- Body of an AC servo motor: holds stator, front bearing and shaft seal on the machine. IP67, up to 100 °C, 60,000 a year.
- Datum: mounting face z = 0, shaft end toward +z, y up.
- Machine: 60 mm square, pilot 50 h7 × 3, four M5 on a 70 circle on the diagonals, driven from behind.
- Stator ring: 54.09 across, z −14.5 to −40.5, 1.92 N m; coil ends to z −9.4, outside radius 18.
- Potting: resin round the stator, poured from the rear; its mandrel seals on the end of the bearing boss, z −12.5.
- Bearing 32 × 9: z −4 to −13, sliding, 373 N radial, with a 1 mm spring washer ahead.
- Both axes in a 0.02 zone about the pilot's.
- Seal 28 × 4, from z −1.5 forward.
- Rear shield: face z −55, spigot 53.98, four M2.5 at (15.2, 25.5) every 90°, 2 mm dowel at (−10.8, −27).
- Encoder cover: four M2 screws through the shield at (−16, 26.4) every 90°; their tips reach z −54.
- Power socket, seat y 29.3. At (x, z): M2 at (±12, −45.5), (12, −50.5), (−12, −40.5); M3 earth, inside the gasket, at (9.7, −38.9); tongue 11.4 × 2 at (0, −49.2).

Pilot, bearing seat and stator seat must share an axis within 0.02 mm, so they belong in one piece. At this volume that is a die casting in A380, with 0.4 mm of stock on the turned end faces and, because of the draft, 0.2 to 0.8 mm on the round seats.

The stator seat is 54 mm, which leaves 0.09 mm of shrink on the ring. The bearing seat is 32.01 mm, so the bearing can slide.

Channels of R5.25 run back from the bolt holes and leave about 1 mm round an 8.5 mm M5 head. At the rear, after 0.5° of draft, 2.3 mm of wall remains between channel and stator seat.

Eight ribs tie the bearing boss to the outer wall and help the front wall to carry the 373 N.

The socket's seat is milled flat for its gasket. Its M2 holes are blind, 4 mm deep in about 5 mm of wall, so no leak path passes the gasket. The M3 earth hole goes through the wall, but inside the gasket. A 16 × 6 mm window lets the tongue through.

CAD program (build123d, mm):

```python
"""Housing."""

import functools
from math import cos, radians, sin, tan
from build123d import *

FRAME = 60
FLANGE_T, FLANGE_R, FLANGE_EDGE, EAR_EDGE = 6.6, 5, 1, 0.5
PILOT_D, PILOT_H, PILOT_CHAMFER = 49.99, 3, 0.3
BOLT_CIRCLE, BOLT_HOLE = 70, 5.5
RECESS_RADII, RECESS_ARC, RECESS_DEPTH = (19, 22.5), 76, 2.5
FACE_HOLE_CIRCLE, FACE_HOLE_D, FACE_HOLE_DEPTH = 35.5, 2, 3
HOUSING_L = 55
LOBE, LOBE_R, CHANNEL_R = 19.5, 3.4, 5.25  # at the flange; the channels leave room for M5 heads and their key
FLAT_HALF, FLAT_STEP, ROOT_R = 16.3, 0.25, 0.8
BODY_DRAFT, FLANGE_DRAFT, CORE_DRAFT, BOSS_DRAFT = 0.5, 1.5, 0.7, 3
STOCK = 0.4  # machining stock on the die castings
LEAD_IN = 0.4
RELIEF = 0.2  # undercut before a shoulder
STATOR_D, STATOR_SHOULDER_R = 54, 26.3
FLOOR_Z, FLOOR_R, BOSS_R, BOSS_Z, BOSS_TAPER = -2.5, 1.5, 17.4, -12.5, 7  # the coil ends nest round the boss
RIBS, RIB_T, RIB_Z = 8, 2, -7.5
SEAL_D = 28
SEAL_Z = -1.5
THROAT_D = 25
WASHER_Z = -3
FRONT_BEARING = (15, 32, 9, 20.4, 9)
FLOAT_PLAY = 0.01  # the front bearing slides in its seat
SHIELD_SCREW_AT, SHIELD_TAP_DEPTH, SHIELD_DRILL_DEPTH = (15.2, 25.5), 6, 7.5
COVER_SCREW_AT, RELIEF_D, RELIEF_DEPTH = (-16, 26.4), 2.5, 2
DOWEL_AT = (-10.8, -27)
DOWEL_D = 2
DOWEL_L = 6
DOWEL_PROUD = 1.6
SEAT_Y, SEAT_HALF, SEAT_FRONT = 29.3, 15, -29.5  # a milled face for the power socket's gasket
POWER_Z, POWER_SCREW_X = -45.5, 12
SOCKET_SCREW_Z, POWER_TAP_DEPTH, POWER_DRILL_DEPTH = 5, 3.5, 4  # blind, so that no hole passes the gasket
WINDOW_W, WINDOW_L, WINDOW_Z, WINDOW_R = 16, 6, -48, 2.2
EARTH_X = 9.7
EARTH_Z = -38.9
STACK_FRONT = -14.5
PARTING_Z = EAR_EDGE - FLANGE_T
PITCH = {2: 0.4, 2.5: 0.45, 3: 0.5, 5: 0.8}
HEAD = (Align.CENTER, Align.CENTER, Align.MAX)


def slope(degrees):
    return tan(radians(degrees))


def turned(point, degrees):
    """A point in the plane, turned about the origin."""
    c, s = cos(radians(degrees)), sin(radians(degrees))
    return point[0] * c - point[1] * s, point[0] * s + point[1] * c


def around(point, count, start=0):
    """Evenly spaced places round the axis."""
    return [turned(point, start + k * 360 / count) for k in range(count)]


def level(y):
    """A plane that faces up at height y; its x is the motor's x, and its y points to the rear."""
    return Plane((0, y, 0), x_dir=(1, 0, 0), z_dir=(0, 1, 0))


def half_section(points, rounds=()):
    """A profile of (radius, z) to revolve about z; rounds: (corner, radius)."""
    with BuildSketch(Plane.XZ) as section:
        Polygon(*points, align=None)
        for corner, radius in rounds:
            fillet(section.vertices().sort_by_distance((*corner, 0))[0], radius)
    return section.sketch


def undercut(r, z, way, depth):
    """The end of a seat of radius r that runs along way (1 or -1) to a shoulder at z; depth is negative on a shaft."""
    return [(r, z - 1.4 * way), (r + depth, z - 0.7 * way), (r + depth, z)]


def drafted(sketch, amount, angle):
    """Each face of a sketch extruded, with walls that lean in by the draft angle."""
    solids = []
    for face in sketch.faces():
        with BuildPart() as part:
            extrude(face, amount)
            draft([f for f in part.faces() if abs(f.normal_at().dot(face.normal_at())) < 0.5], Plane(face), angle if amount > 0 else -angle)
        solids += part.solids()
    return solids


def blind_hole(d, depth, tap=None, tap_depth=0, point=140):
    """A drilled hole from z = 0 downward, with its point and its thread."""
    points = [(0, 0), (tap / 2, 0), (tap / 2, -tap_depth), (d / 2, -tap_depth)] if tap else [(0, 0), (d / 2, 0)]
    with BuildPart() as hole:
        revolve(half_section([*points, (d / 2, -depth), (0, -depth - d / 2 / slope(point / 2))]), Axis.Z)
    return hole.part


def tapped_hole(tap, tap_depth, drill_depth):
    return blind_hole(tap - PITCH[tap], drill_depth, tap, tap_depth)


def body_section(half, lobe, lobe_r, channel_r):
    """The square of the body, with a channel in each corner."""
    with BuildSketch() as section:
        Rectangle(2 * half, 2 * lobe)
        Rectangle(2 * lobe, 2 * half)
        corners = section.vertices().group_by(lambda v: round(max(abs(v.X), abs(v.Y)), 3))
        fillet(corners[-1], lobe_r)
        fillet([section.vertices().sort_by_distance(v)[0] for v in corners[0]], channel_r)
    return section.sketch


BOLT_HOLES = around((BOLT_CIRCLE / 2, 0), 4, 45)
FACE_HOLES = around((FACE_HOLE_CIRCLE / 2, 0), 4, 45)
SHIELD_SCREWS, COVER_SCREWS = around(SHIELD_SCREW_AT, 4), around(COVER_SCREW_AT, 4)
POWER_SCREWS = [(side * POWER_SCREW_X, 0) for side in (-1, 1)]
POWER_SOCKET_SCREWS = [(side * POWER_SCREW_X, -side * SOCKET_SCREW_Z) for side in (-1, 1)]
UPRIGHT = Rot(-90, 0, 0)  # turns a piece's z upward
REARWARD = Rot(0, 180, 0)  # turns a piece's z to the rear


def core_r(z):
    """The cored room for the stator, as cast."""
    return STATOR_SHOULDER_R + (STACK_FRONT - z) * slope(CORE_DRAFT)


def boss_r(z):
    return BOSS_R + (z - BOSS_Z) * slope(BOSS_TAPER)


def housing_ribs():
    """They tie the bearing boss to the wall."""
    with BuildSketch() as ribs:
        with PolarLocations((BOSS_R + STATOR_D / 2) / 2 - 0.3, RIBS, 180 / RIBS):
            Rectangle(STATOR_D / 2 - BOSS_R + 1.2, RIB_T + 0.6)
    return drafted(Plane.XY.offset(FLOOR_Z + 0.5) * ribs.sketch, RIB_Z - FLOOR_Z - 0.5, BOSS_DRAFT)


@functools.cache
def housing_casting():
    """The housing as it leaves the die, which parts at the blend on the back of the flange."""
    half, length = FRAME / 2, HOUSING_L + STOCK - FLANGE_T
    parting, back = Plane.XY.offset(PARTING_Z), Plane.XY.offset(-FLANGE_T)
    with BuildPart() as envelope:
        with BuildSketch(parting) as outline:
            RectangleRounded(FRAME, FRAME, FLANGE_R)
        extrude(outline.sketch, STOCK - PARTING_Z, taper=FLANGE_DRAFT)
        fillet(envelope.edges().group_by(Axis.Z)[-1], FLANGE_EDGE)
        add(drafted(outline.sketch, -length - EAR_EDGE, BODY_DRAFT))
    # what the blend takes off the back edge of each ear
    with BuildPart() as blends:
        with BuildPart(mode=Mode.PRIVATE) as plate:
            add(drafted(outline.sketch, -EAR_EDGE, BODY_DRAFT))
            fillet(plate.edges().group_by(Axis.Z)[0], EAR_EDGE - 0.05)
        with BuildSketch(back):
            with GridLocations(FRAME, FRAME, 2, 2):
                Rectangle(FRAME - 2 * LOBE, FRAME - 2 * LOBE)
        extrude(amount=EAR_EDGE)
        add(plate.part, mode=Mode.SUBTRACT)
    with BuildPart() as casting:
        with BuildSketch(back):
            Rectangle(FRAME + 10, FRAME + 10)
        extrude(amount=FLANGE_T + STOCK)
        add(drafted(back * body_section(half - FLAT_STEP, LOBE, LOBE_R, CHANNEL_R), -length, BODY_DRAFT))
        fillet(casting.faces().filter_by(Plane.XY).sort_by(Axis.Z)[1].inner_wires()[0].edges(), ROOT_R)
        # the four flats stand a little proud of the lobes
        with BuildSketch(mode=Mode.PRIVATE) as flats:
            with PolarLocations(0, 4):
                Polygon((FLAT_HALF + 1.8, half - 1.5), (FLAT_HALF - 0.7, half + 1), (0.7 - FLAT_HALF, half + 1), (-FLAT_HALF - 1.8, half - 1.5), align=None)
        add(drafted(back * flats.sketch, -length, BODY_DRAFT))
        add(envelope.part, mode=Mode.INTERSECT)
        add(blends.part, mode=Mode.SUBTRACT)
        # pilot, with its four recesses
        with BuildSketch(Plane.XY.offset(STOCK)):
            Circle(PILOT_D / 2 + STOCK + PILOT_H * slope(BOSS_DRAFT))
        extrude(amount=PILOT_H, taper=BOSS_DRAFT)
        with BuildSketch(mode=Mode.PRIVATE) as recesses:
            Circle(RECESS_RADII[1])
            Circle(RECESS_RADII[0], mode=Mode.SUBTRACT)
            with PolarLocations(0, 4, 45):
                Polygon((0, 0), turned((half, 0), RECESS_ARC / 2 - 45), turned((half, 0), 45 - RECESS_ARC / 2), align=None, mode=Mode.SUBTRACT)
            fillet(recesses.vertices(), 0.9)
        add(drafted(Plane.XY.offset(PILOT_H + STOCK) * recesses.sketch, -RECESS_DEPTH - STOCK, 2 * BOSS_DRAFT), mode=Mode.SUBTRACT)
        fillet([e for e in casting.edges() if abs(e.center().Z - PILOT_H + RECESS_DEPTH) < 1e-4 and e.bounding_box().size.Z < 1e-4], 0.5)
        # cored inside: stator room, bearing boss and seal seat
        rear, front = -HOUSING_L - STOCK, PILOT_H + STOCK
        seat_r, seal_r, throat_r = FRONT_BEARING[1] / 2 - STOCK, SEAL_D / 2 - STOCK, THROAT_D / 2 - STOCK
        floor = [(core_r(FLOOR_Z), FLOOR_Z), (boss_r(FLOOR_Z), FLOOR_Z)]
        revolve(half_section([
            (0, rear), (core_r(rear), rear), *floor, (boss_r(BOSS_Z - STOCK), BOSS_Z - STOCK), (seat_r + 0.1, BOSS_Z - STOCK), (seat_r - 0.4, WASHER_Z - STOCK),
            (throat_r, WASHER_Z - STOCK), (throat_r - 0.15, SEAL_Z + STOCK), (seal_r - 0.3, SEAL_Z + STOCK), (seal_r + 0.1, front), (0, front),
        ], [(corner, FLOOR_R) for corner in floor]), Axis.Z, mode=Mode.SUBTRACT)
        add(housing_ribs())
    return casting.part


def housing_rear_bore():
    """Stator seat, from the rear face inward: (radius, z)."""
    r = STATOR_D / 2
    return [(r + 0.3, -HOUSING_L), (r, -HOUSING_L + 0.6), *undercut(r, STACK_FRONT, 1, RELIEF), (STATOR_SHOULDER_R - 0.3, STACK_FRONT)]


def housing_bearing_bore():
    """The end of the boss, on which the potting mandrel seals, then bearing seat and throat."""
    r = (FRONT_BEARING[1] + FLOAT_PLAY) / 2
    return [(BOSS_R + 0.5, BOSS_Z), (r + LEAD_IN, BOSS_Z), (r, BOSS_Z + LEAD_IN), (r, WASHER_Z), (THROAT_D / 2, WASHER_Z), (THROAT_D / 2, SEAL_Z)]


def housing_seal_bore():
    r = SEAL_D / 2
    return [(r + 0.6, PILOT_H), (r, PILOT_H - 0.6), (r, SEAL_Z), (THROAT_D / 2 - 1, SEAL_Z)]


def housing_pilot():
    r = PILOT_D / 2
    return [(r - PILOT_CHAMFER, PILOT_H), (r, PILOT_H - PILOT_CHAMFER), (r, 0)]


with BuildPart() as housing:
    add(housing_casting())
    # turned faces and bores
    revolve(half_section([(0, -HOUSING_L - 1), (FRAME, -HOUSING_L - 1), (FRAME, -HOUSING_L), *housing_rear_bore(), (0, STACK_FRONT)]), Axis.Z, mode=Mode.SUBTRACT)
    revolve(half_section([(0, BOSS_Z - 1), (BOSS_R + 0.5, BOSS_Z - 1), *housing_bearing_bore(), (0, SEAL_Z)]), Axis.Z, mode=Mode.SUBTRACT)
    revolve(half_section([(0, SEAL_Z), *housing_seal_bore()[::-1], *housing_pilot(), (FRAME, 0), (FRAME, PILOT_H + 1), (0, PILOT_H + 1)]), Axis.Z, mode=Mode.SUBTRACT)
    # holes in the flange and the pilot
    with Locations(*BOLT_HOLES):
        CounterSinkHole(BOLT_HOLE / 2, BOLT_HOLE / 2 + LEAD_IN, FLANGE_T + 1, 90)
    with Locations(*[(x, y, PILOT_H) for x, y in FACE_HOLES]):
        add(blind_hole(FACE_HOLE_D, FACE_HOLE_DEPTH), mode=Mode.SUBTRACT)
    # holes in the rear face
    with Locations(*[Pos(x, y, -HOUSING_L) * REARWARD for x, y in SHIELD_SCREWS]):
        add(tapped_hole(2.5, SHIELD_TAP_DEPTH, SHIELD_DRILL_DEPTH), mode=Mode.SUBTRACT)
    with Locations(*[Pos(x, y, -HOUSING_L) * REARWARD for x, y in COVER_SCREWS]):
        add(blind_hole(RELIEF_D, RELIEF_DEPTH), mode=Mode.SUBTRACT)
    with Locations(Pos(*DOWEL_AT, -HOUSING_L) * REARWARD):
        add(blind_hole(DOWEL_D - 0.2, DOWEL_L - DOWEL_PROUD + 0.8, DOWEL_D, DOWEL_L - DOWEL_PROUD), mode=Mode.SUBTRACT)
    # seat, window and threads for the power socket
    with BuildSketch(level(SEAT_Y)):
        with Locations((0, -SEAT_FRONT)):
            RectangleRounded(2 * SEAT_HALF, HOUSING_L, 6, align=(Align.CENTER, Align.MIN))
    extrude(amount=1, mode=Mode.SUBTRACT)
    with BuildSketch(level(SEAT_Y)):
        with Locations((0, -WINDOW_Z)):
            RectangleRounded(WINDOW_W, WINDOW_L, WINDOW_R)
    extrude(amount=-6, mode=Mode.SUBTRACT)
    with Locations(*[Pos(x, SEAT_Y, POWER_Z + z) * UPRIGHT for x, z in POWER_SCREWS + POWER_SOCKET_SCREWS]):
        add(tapped_hole(2, POWER_TAP_DEPTH, POWER_DRILL_DEPTH), mode=Mode.SUBTRACT)
    with Locations(Pos(EARTH_X, SEAT_Y, EARTH_Z) * UPRIGHT):
        Cylinder(3 / 2, 6, align=HEAD, mode=Mode.SUBTRACT)

result = housing.part
```
